This piece props a level beam that sticks out from the side of a box. The beam carries the saddle in which a folded robot arm rests.

- Datum: the corner where the box's side meets the level of the beam's underside; x outward, z up.
- Table: a plate on the box, its underside level with the beam's. It overhangs the box's side by 22.5 mm, and the beam is screwed to its edge.
- Beam: 40 mm wide, with M8 screws coming down at x = 156, 300 and 444, reaching 19 mm below its underside. The beam's own end screws sit 70 and 140 mm to one side, so it can't resist twist well alone.
- Box: side wall 15 mm thick and 300 mm high, with M8 screws from inside at z = −40 and −260, reaching 20 mm past its face.
- Worst load: 250 N down at x = 497, 59 mm off the beam's middle line toward its end screws, if the arm's drive pushes into the saddle.
- Indoors, 0 to 40 °C. 2 a year.

The load tips the brace with 250 N × 497 mm = 124 N·m. The two box screws are 220 mm apart, so the upper one is pulled by only 565 N. The load also lies 39 mm outside the brace's edge, which pulls the three beam screws by 250 N × 39 / 20 = 490 N in all. M8 screws hold both with ease. Stiffness and a square seat matter more than strength.

I mill it in one piece from 40 mm 6061 plate, as wide as the beam. A welded frame would need truing after welding to sit square on both faces.

It is a triangle 458 mm long and 290 mm high, with its lower edge sloping at 33.5° up to a 33 mm nose. The nose ends 14 mm past the last beam screw. A three-cornered window with 11 mm corner radii takes out about 2.5 kg. It leaves a top chord 53 mm deep, a 60 mm leg and a sloping strut about 56 mm deep. Chord and leg both hold the M8 threads, which are 22 mm deep. The faces stay bare.

The part in build123d (millimetres):

```python
"""Brace. Under the beam (z = 0) and against the box's side. Here x = 0 is the box's middle, so the datum lies at x = 150."""

from collections import namedtuple
from math import radians, tan
from build123d import *

DOWN = (Align.CENTER, Align.CENTER, Align.MAX)
Metric = namedtuple("Metric", "pitch core clear head key")  # ISO 261 coarse threads, ISO 273 holes, ISO 4762 heads
M = {1.6: Metric(0.35, 1.25, 1.8, 3, 1.5), 2: Metric(0.4, 1.6, 2.4, 3.8, 1.5), 2.5: Metric(0.45, 2.05, 2.9, 4.5, 2),
     3: Metric(0.5, 2.5, 3.4, 5.5, 2.5), 4: Metric(0.7, 3.3, 4.5, 7, 3), 5: Metric(0.8, 4.2, 5.5, 8.5, 4),
     8: Metric(1.25, 6.8, 9, 13, 6)}
RUN_OUT = 3  # pitches that a blind hole is drilled beyond its thread
BOX = 300
BEAM_W = 40
BEAM_SCREWS = [(306 + 144 * k, 0) for k in range(3)]
BRACE_END, BRACE_NOSE, BRACE_H, BRACE_SLOPE = 608, 33, 290, 33.5
BRACE_CHORD, BRACE_LEG, BRACE_TIP, BRACE_R = 53, 60, 477, 11
BRACE_THREAD, BRACE_SCREWS = 22, (-40, -260)  # below the box's top


def broken(corners):
    """The points of an outline; a corner given as (x, y, c) is chamfered by c."""
    points = []
    for before, corner, after in zip(corners[-1:] + corners, corners, corners[1:] + corners[:1]):
        here = Vector(*corner[:2])
        ends = [here + (Vector(*p[:2]) - here).normalized() * corner[2] for p in (before, after)] if corner[2:] else [here]
        points += [(round(p.X, 4), round(p.Y, 4)) for p in ends]
    return points


def outline(corners, plane=Plane.XZ):
    """A sketch through these corners; on XZ it is the brace's side view."""
    with BuildSketch(plane, mode=Mode.PRIVATE) as sketch:
        with BuildLine():
            Polyline(*broken(corners), close=True)
        make_face()
    return sketch.sketch


def sink(d, depth):
    """A hole that goes down from each current location."""
    Cylinder(d / 2, depth, align=DOWN, mode=Mode.SUBTRACT)


def tapped(d, depth):
    """A blind thread, with the core hole that runs on beyond it."""
    sink(d, depth)
    sink(M[d].core, depth + RUN_OUT * M[d].pitch)


slope, leg = tan(radians(BRACE_SLOPE)), BOX / 2 + BRACE_LEG
side = [(BOX / 2, 0), (BOX / 2, -BRACE_H), (BRACE_END - (BRACE_H - BRACE_NOSE) / slope, -BRACE_H), (BRACE_END, -BRACE_NOSE), (BRACE_END, 0, 5)]
with BuildPart() as brace:
    extrude(outline(side), amount=BEAM_W / 2, both=True)
    with BuildSketch(Plane.XZ) as window:
        Polygon((leg, -BRACE_CHORD), (leg, -BRACE_CHORD - (BRACE_TIP - leg) * slope), (BRACE_TIP, -BRACE_CHORD), align=None)
        fillet(window.vertices(), BRACE_R)
    extrude(amount=BEAM_W, both=True, mode=Mode.SUBTRACT)
    with Locations(*BEAM_SCREWS):
        tapped(8, BRACE_THREAD)
    with Locations(*[Pos(BOX / 2, 0, z) * Rot(0, -90, 0) for z in BRACE_SCREWS]):
        tapped(8, BRACE_THREAD)

result = brace.part
```
